To fit a server processor without touching its contacts, it is first joined to its heat sink, and this part holds the two together while they are lowered onto the socket. Taking x and y from the processor's centre and z from the board's top, in mm, the processor's lid is 47 x 68 with 3 mm corners and stands from z 4.5 to 8, above a socket that ends at z 4.4; the sink's base is 78 wide in x and 114 long, from z 9.5 to 14, with a copper plate of 52 x 74 under it and fins on it out to x ±38.6, which near the base's sides end at y ±39. Two 3 mm guide pins stand at x ±35.2, y -20; memory sockets and wires limit the room to ±43 both ways; the processor weighs 110 g and gives off 150 W, and 20,000 carriers are needed a year.

The carrier grips the lid, hooks onto the sink and follows the pins. I mould it in flame-retardant polycarbonate, which is tough enough for snap hooks and stands the warmth.

It is a 2 mm plate, 85 x 85.6 mm, lying just above the socket. A plain window, 0.06 mm under the lid's size, couldn't be relied on to hold the processor by friction, and the processor might drop onto the contacts: a moulded window of this size varies by about 0.1 mm either way, and 40 K of warming opens it by 68 x 40 x (65 - 17) x 10⁻⁶ = 0.13 mm more than the copper lid grows. So the window is 47.3 x 68.3 mm, and each of its sides is a sprung bar, 30 mm long and 2 mm wide, with a 1 mm slot behind it and a 0.45 mm nub in its middle, sloped on its underside to let the lid in. Each nub is pushed back 0.3 mm and presses with about 7 N, at 0.8% strain; with a friction of 0.2 the four hold over 5 N, against the processor's 1.1 N. Even in a warm window moulded 0.1 mm too large, each is pushed back 0.3 - (0.1 + 0.13) / 2 = 0.185 mm, and they hold about 3 N. Two 3.3 mm holes take the guide pins; being off centre, they prevent a reversed fit of the carrier. Nothing in the window keys the processor, so it must be set in by its corner mark.

Four hooks at y ±41, beyond the fins, catch 0.7 mm over the sink base. Each arm is 1.4 mm thick and 7.5 mm long, so snapping it on strains it by 3 x 1.4 x 0.7 / (2 x 7.5²) = 2.6%, acceptable for occasional use. The openings below the hooks run out through the plate's ends, and leave under each arm a strip 2 mm thick, held at one end only. Pushing a hook out takes up to 8.2 N, which twists the strip with 8.2 x 8.5 = 70 N·mm. If the plate ended at the arms' outer faces, the strip would be 1.4 mm wide and bear 70 / (0.23 x 2 x 1.4²) = 78 MPa in shear, where polycarbonate yields at about 35. So the plate is 85 mm wide, still within the room; the strip is 3.3 mm wide and bears 70 / (0.24 x 3.3 x 2²) = 22 MPa. Four short posts bear under the base and stop the plate from tilting.

Openings below the hooks let the mould's core form the catch faces without slides. The core also forms the arms' inner faces, so these lean inward by 0.6°; leaning outward, they would fall back by 7.5 x tan 0.6° = 0.08 mm toward the hook and catch on the core. They run from x ±39.2 at the plate to ±39.12 under the hook, clear of the base, whose sides are at x ±39.

The model, in FreeCAD:

```python
"""Processor carrier. Grips the processor's lid and clips it to the sink; the guide pins lead it down. The board's top is at z = DECK, 7 mm."""

import math

import FreeCAD as App
import Part
from FreeCAD import Vector

DRAFT = 0.6
BOARD_Z = 5
BOARD_T = 2
DECK = BOARD_Z + BOARD_T
GUIDE_PINS, GUIDE_D = [(-35.2, -20), (35.2, -20)], 3          # off the middle: the carrier fits one way only
CLIP_Y, CLIP_W = 41, 2.8
CPU_TOP = DECK + 8
SLUG_T = 1.5
BASE_T = 4.5
SINK_W = 78
BASE_Z = CPU_TOP + SLUG_T
WINDOW = (47.3, 68.3)
BAR_L, BAR_W, BAR_SLOT, NUB = 30, 2, 1, 0.45                  # the window's sprung sides
LEAN = 0.08                                                  # of an arm, from the plate to its hook: 0.6 degrees

span, side, catch = (DECK + 4.5, DECK + 6.5), SINK_W / 2, BASE_Z + BASE_T
thickness = span[1] - span[0]
origin, x_axis, z_axis = Vector(0, 0, 0), Vector(1, 0, 0), Vector(0, 0, 1)


def block(length, width, x=0, y=0):
    """A block as thick as the plate, centred on x, y."""
    return Part.makeBox(length, width, thickness, Vector(x - length / 2, y - width / 2, span[0]))


def rounded(shape, radius):
    """Fillets the upright edges."""
    upright = [e for e in shape.Edges if abs(e.tangentAt(e.FirstParameter).z) > 0.9]
    return shape.makeFillet(radius, upright)


def prism(points, width):
    """Extrudes an x, z outline to both sides of y = 0."""
    corners = [Vector(x, -width / 2, z) for x, z in points]
    return Part.Face(Part.makePolygon(corners + corners[:1])).extrude(Vector(0, width, 0))


def drafted(foot, head, width, height):
    """Stands on the plate, from x range foot to x range head; its two ends in y have the draft."""
    inset = height * math.tan(math.radians(DRAFT))
    wedge = Part.makeWedge(
        foot[0], 0, -width / 2, -width / 2 + inset, head[0],
        foot[1], height, width / 2, width / 2 - inset, head[1],
    )
    return wedge.rotated(origin, x_axis, 90).translated(Vector(0, 0, span[1]))


plate = rounded(block(SINK_W + 7, 2 * CLIP_Y + CLIP_W + 0.8), 0.3)
window = rounded(block(*WINDOW), 3)
guides = [Part.makeCylinder((GUIDE_D + 0.3) / 2, thickness, Vector(x, y, span[0])) for x, y in GUIDE_PINS]
slots = [block(1.1, CLIP_W + 1, x, y) for x in (0.35 - side, side - 0.35) for y in (-CLIP_Y, CLIP_Y)]
carrier = plate.cut([window] + guides + slots)

# each side of the window is a sprung bar; its nub presses on the lid, and slopes below to let it in
gaps, nubs = [], []
for turn, size in zip((0, 90, 180, 270), WINDOW * 2):
    edge = size / 2
    x0, x1, y1 = edge + BAR_W, edge + BAR_W + BAR_SLOT, BAR_L / 2
    middle, tip = (x0 + x1) / 2, y1 + BAR_SLOT / 2
    a, b = Vector(x0, -y1, span[0]), Vector(x1, -y1, span[0])
    c, d = Vector(x1, y1, span[0]), Vector(x0, y1, span[0])
    outline = Part.Wire([
        Part.Arc(a, Vector(middle, -tip, span[0]), b).toShape(),
        Part.LineSegment(b, c).toShape(),
        Part.Arc(c, Vector(middle, tip, span[0]), d).toShape(),
        Part.LineSegment(d, a).toShape(),
    ])
    gap = Part.Face(outline).extrude(Vector(0, 0, thickness))
    nub = prism(
        [(edge + 0.5, span[0]), (edge, span[0]), (edge - NUB, span[0] + 1), (edge - NUB, span[1]), (edge + 0.5, span[1])],
        3,
    )
    gaps.append(gap.rotated(origin, z_axis, turn))
    nubs.append(nub.rotated(origin, z_axis, turn))
carrier = carrier.cut(gaps).multiFuse(nubs)

# they bear under the sink's base
rest_h = BASE_Z - span[1]
rest_top = 0.8 - rest_h * math.tan(math.radians(DRAFT))
rest = drafted((-0.8, 0.8), (-rest_top, rest_top), 6, rest_h)
rests = [rest.translated(Vector(x, y, 0)) for x in (6 - side, side - 6) for y in (-34, 34)]

# an arm leans inward, so that the mould's core, which comes up through the slot, leaves its inner face
arm = drafted(
    (side + 0.2, side + 1.6), (side + 0.2 - LEAN, side + 1.6 - LEAN), CLIP_W + 0.2, catch - span[1]
)
hook = prism(
    [(side + x, catch + z) for x, z in ((1.5, 0), (1.5, 2), (0.3, 2), (-0.7, 0.4), (-0.7, 0))],
    CLIP_W,
)
clips = []
for turn in (0, 180):
    for y in (-CLIP_Y, CLIP_Y):
        for shape in (arm, hook):
            clips.append(shape.translated(Vector(0, y, 0)).rotated(origin, z_axis, turn))

result = carrier.multiFuse(rests + clips).removeSplitter()
Part.show(result)
```
